- Closes the bottom of a hollow aluminium bracket and carries two balance weights inside it.
- Datum: middle of the bracket's front edge, on its lower plane; x backward, y sideways, z up.
- Bracket sides: 10 thick, centred on y = ±100, open to below. A curved beam meets the lower plane at x = 314.
- Weights: steel, 175 × 60 × 66 and 5.4 kg each, resting on the floor. Their M8 screws come from above at x = 65.5 and 175.5, y = ±58.
- Detector cover: rises to z = −36; leave 25 mm for a finger.
- The bracket turns right over in use.
- It must come off to change the weights.
- 100 a year.

Because the weights are changed when the machine is balanced, the floor is screwed on and they come out with it. Strength is no issue: 11 kg on a plate 313 long stresses it by only a few MPa. The threads set the thickness. I use 8 mm of 6061-T6, one diameter of thread for the M8 screws, and 28 mm remain above the detector's cover.

Four M4 screws go up into the bracket's sides, at x = 48 and 258. The worst carries about 40 N. Their heads are sunk 4.5 mm, so nothing stands out toward a hand.

The plate is 210 wide, flush with the bracket's outside, and stops 1 mm short of the beam. It is laser-cut; the counterbores and threads follow, and its edges are broken before painting.

CAD program (CadQuery, mm):

```python
"""Gusset floor.

The origin is the centre of the curved beam's arc, z up. The brief's datum lies at (-262, 0, 632), and its x runs toward -x here.
"""

import math
import cadquery as cq

BOTH = (-1, 1)


def leg(r, other):
    """The second leg of a right triangle."""
    return math.sqrt(r * r - other * other)


CLEAR = {4: 4.5}  # ISO 273 up to M12
COUNTERBORE = {4: 8.2}

C_INNER = 855
C_HALF = 105
GUSSET_FRONT, GUSSET_BOTTOM, GUSSET_WALL, GUSSET_FLOOR = -262, 632, 10, 8
WEIGHT_X, WEIGHT_Y = (-470, -295), (28, 88)
FLOOR_SCREWS = [(x, a * (C_HALF - GUSSET_WALL / 2)) for x in (-520, -310) for a in BOTH]
WEIGHT_PLACES = [(sum(WEIGHT_X) / 2, a * sum(WEIGHT_Y) / 2) for a in BOTH]
WEIGHT_SCREWS = [(x + a * 55, y) for x, y in WEIGHT_PLACES for a in BOTH]

back = -leg(C_INNER, GUSSET_BOTTOM) + 1
underside = cq.Workplane(cq.Plane(origin=(0, 0, GUSSET_BOTTOM - GUSSET_FLOOR), xDir=(1, 0, 0), normal=(0, 0, -1)))

plate = (
    cq.Workplane("XY", origin=(back, 0, GUSSET_BOTTOM - GUSSET_FLOOR))
    .box(GUSSET_FRONT - back, 2 * C_HALF, GUSSET_FLOOR, centered=(False, True, False))
    .copyWorkplane(underside)
    .pushPoints(FLOOR_SCREWS)
    .cboreHole(CLEAR[4], COUNTERBORE[4], 4.5)
    .pushPoints(WEIGHT_SCREWS)
    .hole(8)
)

result = plate
```
